Please design a fixed gear for a lathe's speed gearbox. Two go on one shaft, one at each end, so 240 a year. Each meshes with a sliding gear of 40 teeth, module 3 and 22 mm width, on a shaft 135 mm away.

Take the bearing's inner face as zero; the housing wall is flush with it.

- The sliding gear, when engaged, covers 10 to 32 mm. It always comes from the side away from the bearing, pushed by a hand lever with the spindle at rest.
- A spacer 50 mm across bears on your gear at 32 mm, and the bearing's inner ring at 0.
- The shaft has an involute spline of module 1.25, 32 teeth and 25°, 42.4 mm over the tips.

The shaft carries up to 314 N m while the clutch slips at a start, and turns at up to 1,460 rpm in splashed oil. Expect decades of gear changes.

The centre distance sets the count: 2 x 135/3 - 40 = 50 teeth, on a 150 mm pitch circle. At 314 N m the teeth carry 314/0.075 = 4.2 kN. Over the full 22 mm face that is 4,200/(22 x 3 x 0.4) = 160 MPa at the root, which is moderate. The knocks on the tooth ends and the wear of decades are what call for case-hardened 16MnCr5.

The teeth are hobbed, then pointed with a 118° cone sunk into each gap, so that the sliding gear finds its way in. Only the face away from the bearing is pointed, since nothing enters from the other side.

A 50 mm hub stands 10 mm out toward the bearing. Without it the 156 mm rim would run against the housing wall. The hub also brings the length to 32 mm, which fills the space between bearing and spacer. Both end faces are ground, because they locate the gear along the shaft.

The model, in build123d:

```python
"""Lay gear 50. z = 0 is the middle of the teeth's width, and Z points toward the bearing, whose inner face lies at z = 21."""

from functools import cache
from math import acos, atan2, cos, degrees, hypot, inf, pi, radians, sin, sqrt, tan
from build123d import *

BIG_SPLINE = (1.25, 32)
SPLINE_ANGLE, SPLINE_SHIFT, SPLINE_PLAY = 25, -0.05, 0.1
POINT_CUTTER, POINT_OUT, POINT_ANGLE = 3.6, 0.6, 118  # the cone that points sliding teeth: its width, and its axis outside the pitch circle, in modules
LOW_END = (-1,)
BACKLASH = 0.2
ADD = Mode.ADD
CUT = Mode.SUBTRACT
CENTRE = [(0, 0)]
WAYS = {"X": (1, 0, 0), "Y": (0, 1, 0), "Z": (0, 0, 1)}


def plane_at(axis, at):
    return {"X": Plane.YZ.offset(at), "Y": Plane.XZ.offset(-at), "Z": Plane.XY.offset(at)}[axis]


def polar(radius, angle, centre=(0, 0)):
    return centre[0] + radius * cos(radians(angle)), centre[1] + radius * sin(radians(angle))


def pad(sketch, axis, a, b, mode=ADD):
    extrude(plane_at(axis, min(a, b)) * sketch, abs(b - a), dir=WAYS[axis], mode=mode)


def bosses(axis, a, b, d, places=CENTRE, mode=ADD):
    pad(discs(d, places), axis, a, b, mode)


def discs(d, places=CENTRE):
    with BuildSketch(mode=Mode.PRIVATE) as sketch:
        with Locations(*places):
            Circle(d / 2)
    return sketch.sketch


def tooth_arcs(side, root, count, phase):
    """One tooth and the floor of the next gap, from the points (radius, angle) of one flank."""
    tooth = [*[(r, -a) for r, a in side], (side[-1][0], 0), *side[::-1], (root, pi / count), (side[0][0], 2 * pi / count - side[0][1])]
    points = [polar(r, phase + degrees(a)) for r, a in tooth]
    return [Edge.make_three_point_arc(*points[k:k + 3]) for k in range(0, len(points) - 1, 2)]


def toothed(side, root, count, phase=0):
    return Face(Wire([arc for k in range(count) for arc in tooth_arcs(side, root, count, phase + 360 * k / count)]))


def gear_flank(module, count, backlash=BACKLASH, flank=20):
    """An involute flank with the root that a hob leaves, and the root's radius."""
    pitch, angle = module * count / 2, radians(flank)
    base, tip, deep = pitch * cos(angle), pitch + module, 1.25 * module
    half = (pi * module / 2 - backlash) / (2 * pitch)
    corner = half * pitch + deep * tan(angle)
    roll = min(deep / tan(angle), sqrt(max(base**2 - (pitch - deep) ** 2, 0)) if deep > pitch * sin(angle) ** 2 else inf)
    root = [(hypot(pitch - deep, s), (corner + s) / pitch - atan2(s, pitch - deep)) for s in (0, 0.65 * roll, roll)]
    involute = lambda r: (r, half + tan(angle) - angle - tan(acos(base / r)) + acos(base / r))
    side = [*root, involute(0.55 * root[-1][0] + 0.45 * tip), involute(tip)]
    return side, pitch - deep


def pointed_tooth(module, count, z0, z1, gap, ends):
    """One tooth on its sector of the wheel. At an end that slides into mesh, a cone sunk into the gap on either side points it."""
    flanks, r = tooth_arcs(*gear_flank(module, count), count, gap + 180 / count), POINT_CUTTER * module / 2
    sector = Face(Wire([*flanks, Edge.make_line(flanks[-1] @ 1, (0, 0)), Edge.make_line((0, 0), flanks[0] @ 0)]))
    with BuildPart(mode=Mode.PRIVATE) as tooth:
        pad(sector, "Z", z0, z1)
        for way in ends:
            with Locations((0, 0, z1 if way > 0 else z0)), PolarLocations(module * (count / 2 + POINT_OUT), 2, gap, 720 / count):
                Cone(r, 0, r / tan(radians(POINT_ANGLE / 2)), rotation=(90 + 90 * way, 0, 0), align=(Align.CENTER, Align.CENTER, Align.MIN), mode=CUT)
    return tooth.part


def patterned(sector, count, bore):
    """The whole rim, from the skin of one sector."""
    inner = lambda shape: any(hypot(v.X, v.Y) < 1e-4 for v in shape.vertices())
    all_round = lambda shapes: [Rot(0, 0, 360 * k / count) * shape for shape in shapes if not inner(shape) for k in range(count)]
    sides = sector.faces().filter_by(Plane.XY)
    mouths = [Wire.make_circle(bore / 2, plane_at("Z", side.center().Z)) for side in sides]
    cheeks = [Face(Wire(all_round(side.edges())), [mouth]) for side, mouth in zip(sides, mouths)]
    wall = Face.extrude(mouths[0].edge(), (0, 0, sides[1].center().Z - sides[0].center().Z))
    return Solid(Shell([*all_round(sector.faces()), *cheeks, wall]))


def pointed_rim(module, count, z0, z1, ends, bore, tooth=0, gap=None):
    """A rim on a hub of the diameter bore, with a tooth or a gap toward the given angle; the ends that slide into mesh are pointed."""
    return patterned(pointed_tooth(module, count, z0, z1, tooth - 180 / count if gap is None else gap, ends), count, bore)


def spline_outline(size, hub=False):
    """The section of a hobbed shaft, or of the broached hole that it slides in."""
    module, count = size
    pitch, angle, deep = module * count / 2, radians(SPLINE_ANGLE), (1.25 - SPLINE_SHIFT) * module
    base, half = pitch * cos(angle), (module * (pi / 2 + 2 * SPLINE_SHIFT * tan(angle)) - SPLINE_PLAY * (not hub)) / (2 * pitch)
    if hub:
        root, foot, tip = pitch - module / 2, pitch - module / 2, pitch + 1.1 * module
    else:
        root, foot, tip = pitch - deep, hypot(pitch - deep, deep / tan(angle)), pitch + (1 + SPLINE_SHIFT) * module
    side = [(r, half + tan(angle) - angle - tan(acos(base / r)) + acos(base / r)) for r in (foot, (foot + tip) / 2, tip)]
    return toothed(side, root, count)


def splines(size, z0, z1, mode=ADD):
    pad(spline_outline(size, mode == CUT), "Z", z0, z1, mode)


SPEED_MODULE = 3
SPEED_FACE = 22


def lay_gear(count, ends, hub=0):
    half = SPEED_FACE / 2
    bosses("Z", -half, half + hub, 50)
    splines(BIG_SPLINE, -half, half + hub, CUT)
    add(pointed_rim(SPEED_MODULE, count, -half, half, ends, 50, gap=0))


@cache
def make_lay_gear_50():
    with BuildPart() as p:
        lay_gear(50, LOW_END, hub=10)
    return p.part


result = make_lay_gear_50()
```
